- A fixed axle for one magnetic wheel of a weld scanner. The wheel turns on it, and the axle stands still.
- Datum: the wheel's middle plane.
- Fork: two cheeks, inner faces at ±14 mm, outer faces at ±21 mm.
- Bearings: two 608, bore 8 mm, centred at ±8.5 mm.
- Sleeves with an 8 mm bore pass through the cheeks and press on the inner rings. Sleeves, rings and the spacer between them make a stack 41.9 mm long.
- A collared M5 × 10 button screw on each outer face must clamp cheeks and stack together.
- Load: 140 N of magnet pull, across the axle.
- Must slide in from one side through all of these. Wet and gritty outdoors.
- 240 a year.

The length decides whether the clamping works. The stack is 41.9 mm long, so the axle is made 41.6 mm. The screws then pull on the cheeks and the stack and never bottom on the axle's own ends.

Each end has an M5 thread 11.5 mm deep, which takes the whole 10 mm screw. The diameter is 7.99 mm, a sliding fit in the bearings, with 0.4 mm chamfers so that it finds its way through sleeves, rings and spacer.

The threads reach in as far as the bearings, so I check the hollow section. Each bearing puts 70 N on the axle, 9 mm from the middle of its cheek: 630 N·mm. With a 5 mm hole in 8 mm the section modulus is 43 mm³, so the bending stress is 15 MPa. The screws also stretch the axle between them: tightened to 3 N·m, they put about 3 kN of tension in it, which over 30.6 mm² is 98 MPa. Together that is 113 MPa, well under the 190 MPa at which even soft 303 yields.

Corrosion therefore picks the material: 303 stainless, turned from bar and passivated.

CAD program (CadQuery, mm):

```python
"""Wheel axle, along Z from its end at z = 0; the wheel's middle plane is z = 20.8."""

import cadquery as cq

PITCH = {2.5: 0.45, 3: 0.5, 4: 0.7, 5: 0.8, 6: 1}
BEARING_BORE = 8
CHEEK_GAP = 28
CHEEK_T = 7
FORK_GRIP = CHEEK_GAP + 2 * CHEEK_T
AXLE_L, AXLE_THREAD = FORK_GRIP - 0.4, 11.5


def tapped(part, end, m, depth):
    """A blind thread, drilled three pitches deeper."""
    return part.faces(end).workplane().cboreHole(m - PITCH[m], m, depth, depth + 3 * PITCH[m])


axle = (
    cq.Workplane("XY")
    .circle((BEARING_BORE - 0.01) / 2)
    .extrude(AXLE_L)
    .edges("%CIRCLE")
    .chamfer(0.4)
)
axle = tapped(axle, "<Z", 5, AXLE_THREAD)
axle = tapped(axle, ">Z", 5, AXLE_THREAD)

result = axle
```
